Upright that carries both drives and all fixed guides of a two-axis press manipulator. Heights are from its lower edge, widths from its centreline.
- Stand: flat face behind the lowest 385 mm, with M12 threads at ±135, heights 45, 195 and 345.
- Two lift rails on the front, 20 wide, 260 long, at ±90, middle at 987; parallel within 0.02.
- One slider rail on the front, 20 wide, 460 long, on the centreline, middle at 245.
- Feed reducer behind: axis at 850, spigot 80, four M10 on a 100 circle.
- Lift housing behind: axis at 1,015, M10 threads at ±45 and 68 above and below; a 32 mm shaft collar passes through.
- An energy chain hangs beside it, from 204 left.
- Feed crank in front, on the reducer's shaft: 340 to its pin, 62 wide, swinging 51° to either side, 8 mm off the column and 3 mm at its pin's head.
- Lift crank in front, on the housing's shaft: 50 to its follower, 3 mm off the column and 2 mm at the follower's stud.
- Also on the front: guard, M5 at ±180, heights 54 and 414; shock absorber's bracket, M8 at 48 and 92 left, height 410.
- Also behind: cable cover, M5 at ±97, heights 445 and 665; its cord grips, M5 at 10 and 75 right, heights 405 and 687; operator box, M8 on the centreline, heights 1,101 and 1,129; chain plate, M5 at 179 left, heights 970 and 988; line clamps, M4 at 137 left, heights 895 and 975.
- Five proximity switches, M8 × 1: at ±28, height 788; at 29 left, height 446; at 125 left, heights 920 and 1,020.
- The lift reducer's four M8 screws, on a 95 circle round the lift axis, are reached through the column from the front.
- Loads: 939 N sideways at 918 high, 360 in front; 200 N from the front at 1,212.
- Customers add accessories.
- Oil mist. 60 a year.

Everything sits on two parallel faces, so the column is one plate, 380 × 1,145 × 20 mm, in S235. It is laser-cut over thickness, stress-relieved, straightened and faced on both sides, because rails and reducer need flat seats.

The 200 N push acts 827 mm above the stand and bends the plate 200 × 827³ / (3 × 206,000 × 253,333) = 0.7 mm. At 15 mm thickness it would be 1.7 mm. The sideways load twists it with 939 × 0.36 = 338 N m, about 7 MPa.

Each rail lies in a seat 1 mm deep and 0.1 mm wider than the rail, and is pushed against one flank. Both lift flanks are cut in one set-up, which gives their parallelism. The reducer's 80 H7 bore and the dowel holes belong to the same set-up.

Screw heads for reducer and housing are sunk in the front, where cranks swing past. Two rows of ten M8 threads at 25 mm pitch take accessories, on the rear only: the feed crank sweeps eight of the ten pairs 8 mm in front of the plate, and its pin's head passes at 3 mm. No accessory may sit on the front there, and no screw may stand out of it.

The part in CadQuery (millimetres):

```python
"""Column, lying on its rear face: x runs to the right, y up from the floor with the lower edge at 205, and z from the rear face (0) to the front (20). Holes that go UP are drilled from the rear."""

from math import sqrt
import cadquery as cq

BASE_W = 380
BASE_TOP = 205
CORNER = 30
COLUMN_T, COLUMN_TOP = 20, 1350
EYE_D, ROW_X, ROW_TOP, ROW_PITCH, ROW_COUNT = 22, 171, 915, 25, 10
SLOT_X, SLOT_Z, SLOT_W, SLOT_L = -130, 1040, 16, 80
SEAT, DATUM_PLAY = 1, 0.1  # depth of the rails' seats, and the room in them for a rail that is pushed to one flank
GUARD_H = 468
GUARD_SCREW_X = 180
GUARD_Z, EDGE_HOLE_DZ, EDGE_HOLE_LOW = BASE_TOP + GUARD_H / 2, 157, 220
DUCT_W = 170
DUCT_H = 280
DUCT_FLANGE = 20
DUCT_Z = 760
LIFT_Z = 1220
LIFT_THROW = 50
LIFT_RAIL_X = 90
LIFT_RAIL_L = 260
LIFT_RAIL_Z = 1192
SPIGOT_D = 80  # the feed reducer's
WORM_CIRCLE = 95
FEED_Z = 1055
SLIDER_RAIL_L = 460
SLIDER_RAIL_Z = 450
ABSORBER_X = -70
BRACKET_Z = 615
BRACKET_SCREW_X = 22
LIFT_CHAIN_FIXED = 1184
PITCH = {3: 0.5, 4: 0.7, 5: 0.8, 6: 1, 8: 1.25, 10: 1.5, 12: 1.75, 24: 3}
CLEARANCE = {3: 3.4, 4: 4.5, 5: 5.5, 6: 6.6, 8: 9, 10: 11, 12: 13.5}
HEAD = {3: 5.5, 4: 7, 5: 8.5, 6: 10, 8: 13, 10: 16, 12: 18}
LEAD_IN = 0.5
EDGE_BREAK = 0.3  # on the cut edges that a hand meets
B6205 = (25, 52, 15)
RAIL_W = 20
RAIL_PITCH = 60
UP = 1
DOWN = -1
SIDES = (-1, 1)


def four(dx, dy, x=0, y=0):
    return [(x + i * dx, y + j * dy) for i in SIDES for j in SIDES]


def pair(dx, y):
    return [(-dx, y), (dx, y)]


def bolt_circle(d, x=0, y=0):
    return four(d / sqrt(8), d / sqrt(8), x, y)


def rail_holes(length):
    count = int((length - 20) // RAIL_PITCH) + 1
    return [(k - (count - 1) / 2) * RAIL_PITCH for k in range(count)]


def tap_drill(m):
    return round(m - PITCH[m] + 0.001, 1)


def tapped(m, points, deep, z, into):
    """Cutters for blind tapped holes that start at the height z."""
    return (
        cq.Workplane("XY", origin=(0, 0, z))
        .pushPoints(points).circle(m / 2).extrude(into * deep)
        .pushPoints(points).circle(tap_drill(m) / 2).extrude(into * (deep + 3 * PITCH[m]))
    )


def edge_hole(m, y):
    """Cutter for a blind tapped hole in the right edge, with a broken mouth."""
    r, deep = tap_drill(m) / 2, 2 * m
    drilled = deep + 3 * PITCH[m]
    return (
        cq.Workplane("XY", origin=(BASE_W / 2, y, COLUMN_T / 2))
        .polyline([
            (0, 0), (0, m / 2 + EDGE_BREAK), (-EDGE_BREAK, m / 2), (-deep, m / 2),
            (-deep, r), (-drilled, r), (-drilled, 0),
        ])
        .close()
        .revolve(360, (0, 0, 0), (1, 0, 0))
    )


def rail_seat(x, y, length):
    """The room of a rail's seat; the rail is pushed against one flank while its screws are tightened."""
    return (
        cq.Workplane("XY", origin=(x, y, COLUMN_T - SEAT))
        .box(RAIL_W + DATUM_PLAY, length + 14, SEAT, centered=(True, True, False))
        .edges("|Z").fillet(6.5)
    )


COLUMN_BOLTS = [p for z in (250, 400, 550) for p in pair(135, z)]
COLUMN_DOWELS = pair(135, 475)
CRANK_SWITCHES, LIMIT_SWITCH, LIFT_SWITCHES = pair(28, 993), (-29, 651), [(-125, 1225), (-125, 1225 - 2 * LIFT_THROW)]
SWITCHES = [*CRANK_SWITCHES, LIMIT_SWITCH, *LIFT_SWITCHES]
COLUMN_RAILS = [(-LIFT_RAIL_X, LIFT_RAIL_Z, LIFT_RAIL_L), (LIFT_RAIL_X, LIFT_RAIL_Z, LIFT_RAIL_L), (0, SLIDER_RAIL_Z, SLIDER_RAIL_L)]
RAIL_SCREWS = [(x, z + s) for x, z, length in COLUMN_RAILS for s in rail_holes(length)]
EYES = pair(BASE_W / 2 - CORNER + 2, COLUMN_TOP - CORNER)
ACCESSORY_ROWS = [p for k in range(ROW_COUNT) for p in pair(ROW_X, ROW_TOP - k * ROW_PITCH)]
GUARD_SCREWS = four(GUARD_SCREW_X, 180, 0, GUARD_Z)
DUCT_SCREWS = four((DUCT_W + DUCT_FLANGE) / 2 + 2, 110, 0, DUCT_Z)
GRIP_Z = (DUCT_Z + DUCT_H / 2 - 8, DUCT_Z - DUCT_H / 2 - 10)
GRIP_SCREW_X = (10, 75)
TWIN_SCREW = -8
COLUMN_CLAMP_X, COLUMN_CLAMP_Z = -145, (1100, 1180)
CHAIN_PLATE_H = 36
CHAIN_PLATE_SCREW_X = -179
CHAIN_PLATE_SCREWS = [(CHAIN_PLATE_SCREW_X, LIFT_CHAIN_FIXED + s * CHAIN_PLATE_H / 4) for s in SIDES]
HOUSING_SCREWS, HOUSING_DOWELS = four(45, 68, 0, LIFT_Z), pair(60, LIFT_Z)
LUG_SCREWS = [(0, 1306), (0, 1334)]
PLANETARY_CIRCLE = 100
BRACKET_SCREWS = [(ABSORBER_X + s * BRACKET_SCREW_X, BRACKET_Z) for s in SIDES]

BLIND_HOLES = {
    "guard screws": (5, GUARD_SCREWS, 10, COLUMN_T, DOWN),
    "rail screws": (5, RAIL_SCREWS, 12.5, COLUMN_T - SEAT, DOWN),
    "lug screws": (8, LUG_SCREWS, 11.5, 0, UP),
    "cable cover screws": (5, DUCT_SCREWS, 10, 0, UP),
    "cord grip screws": (5, [(x, z) for z in GRIP_Z for x in GRIP_SCREW_X], 10, 0, UP),
    "chain plate screws": (5, CHAIN_PLATE_SCREWS, 12.5, 0, UP),
    "line clamp screws": (4, [(COLUMN_CLAMP_X - TWIN_SCREW, z) for z in COLUMN_CLAMP_Z], 8.5, 0, UP),
}
EDGE_HOLES = [(6, GUARD_Z - EDGE_HOLE_DZ), (6, GUARD_Z + EDGE_HOLE_DZ), (10, EDGE_HOLE_LOW)]

front = cq.Workplane("XY", origin=(0, 0, COLUMN_T))

# plate, with the openings whose edges are broken on both faces
column = (
    cq.Workplane("XY", origin=(0, BASE_TOP, 0))
    .box(BASE_W, COLUMN_TOP - BASE_TOP, COLUMN_T, centered=(True, False, False))
    .edges("|Z and >Y").fillet(CORNER)
    .copyWorkplane(front)
    .pushPoints(EYES).hole(EYE_D)
    .pushPoints([(0, LIFT_Z)]).hole(B6205[1] - 6)  # way for the lift shaft
    .pushPoints(ACCESSORY_ROWS).hole(8)
    .pushPoints([(SLOT_X, SLOT_Z)]).slot2D(SLOT_L, SLOT_W, 90).cutBlind(-COLUMN_T)
    .faces("|Z").edges().chamfer(EDGE_BREAK)
)

# Each lift rail lies against its seat's left flank; the two flanks are cut in one set-up, parallel within 0.02.
for x, z, length in COLUMN_RAILS:
    column = column.cut(rail_seat(x, z, length))

# through holes: plain and tapped, fitted (with a lead-in), counterbored
column = (
    column.copyWorkplane(front)
    .pushPoints(COLUMN_BOLTS).hole(CLEARANCE[12])
    .pushPoints(bolt_circle(WORM_CIRCLE, 0, LIFT_Z)).hole(14)  # ways to the lift reducer screws
    .pushPoints(SWITCHES + BRACKET_SCREWS).hole(8)
    .pushPoints(COLUMN_DOWELS).cskHole(10, 10 + 2 * LEAD_IN, 90)
    .pushPoints(HOUSING_DOWELS).cskHole(8, 8 + 2 * LEAD_IN, 90)
    .pushPoints([(0, FEED_Z)]).cskHole(SPIGOT_D, SPIGOT_D + 2 * LEAD_IN, 90)
    .pushPoints(bolt_circle(PLANETARY_CIRCLE, 0, FEED_Z) + HOUSING_SCREWS)
    .cboreHole(CLEARANCE[10], HEAD[10] + 1, 10.5)
)

for holes in BLIND_HOLES.values():
    column = column.cut(tapped(*holes))

for m, y in EDGE_HOLES:
    cutter = edge_hole(m, y)
    column = column.cut(cutter).cut(cutter.mirror("YZ", (0, 0, 0)))

result = column
```
